The lid of an electrics box opens to 105 degrees and then rests on stops in its two hinges. If somebody leans on the open lid, the hinges try to tear out of the thin box wall. This part reinforces the wall from inside, behind one hinge.

Measured from the midpoint between the hinge's two screws, y up:
- M4 screws at x = ±25. Their inner ends can't be held with a spanner once the box is fitted out.
- The hinge's leaf outside is 80 × 18 mm, centred on the screws.
- The wall is 1.52 mm mild steel sheet. A bend begins at y = 7.
- The nearest side bend is at x = 53. A fan reaches up to y = −64.
- Load: 100 N at the lid's edge, 270 mm from the hinges, gives 13.5 N m per hinge.

800 a year.

The wall alone would bend too far. Over 90 mm of width, 13,500 N mm in 1.52 mm sheet gives 13,500 / 34.7 = 389 MPa, well past yield for mild sheet. With a 2.28 mm plate behind it, the plate takes about three quarters of the moment and sees 133 MPa.

That holds only where the plate lies. Under its lower edge the wall is alone again. Held at its top bend and at the box's floor, 239 mm lower, it still carries about 80% of the moment there: 10,900 / 34.7 = 314 MPa if that stays within 90 mm of width. The side bend and the sheet beside the plate relieve it, but by how much isn't worked out. Before the series is cut, an open lid must bear the 100 N at its edge and leave no lasting bend in the wall.

The doubler is a flat piece of DC01, laser cut and welded inside the wall. It measures 90 × 46 mm with 4 mm corners. Its width covers the 80 mm leaf and stays short of the side bend. Its top edge is at y = 6.5, just under the wall's bend. From there it reaches down to y = −39.5, which spreads the load over more of the wall and stays clear of the fan.

The two holes are 5.4 mm, for self-clinching M4 nuts. They are pressed in before welding, so the hinge can be screwed on from outside.

CAD program (CadQuery, mm):

```python
"""Hinge doubler. Welded inside the wall, it spreads the load of the hinge's stop. Origin between the screws."""

import cadquery as cq

SIDES = (-1, 1)  # left, right
STRAP = 2.28
CLINCH = {4: (5.4, 7.9, 2), 6: (8.7, 11, 4)}  # self-clinching nuts: hole, body, height
HINGE_HOLES = (50, 27)


def pair(centre, spacing):
    return [(centre[0] + s * spacing / 2, centre[1]) for s in SIDES]


doubler = (
    cq.Workplane("XY")
    .center(0, -16.5)
    .rect(90, 46)
    .extrude(-STRAP)
    .edges("|Z")
    .fillet(4)
)
holes = (
    cq.Workplane("XY")
    .pushPoints(pair((0, 0), HINGE_HOLES[0]))
    .circle(CLINCH[4][0] / 2)
    .extrude(-STRAP)
)

result = doubler.cut(holes)
```
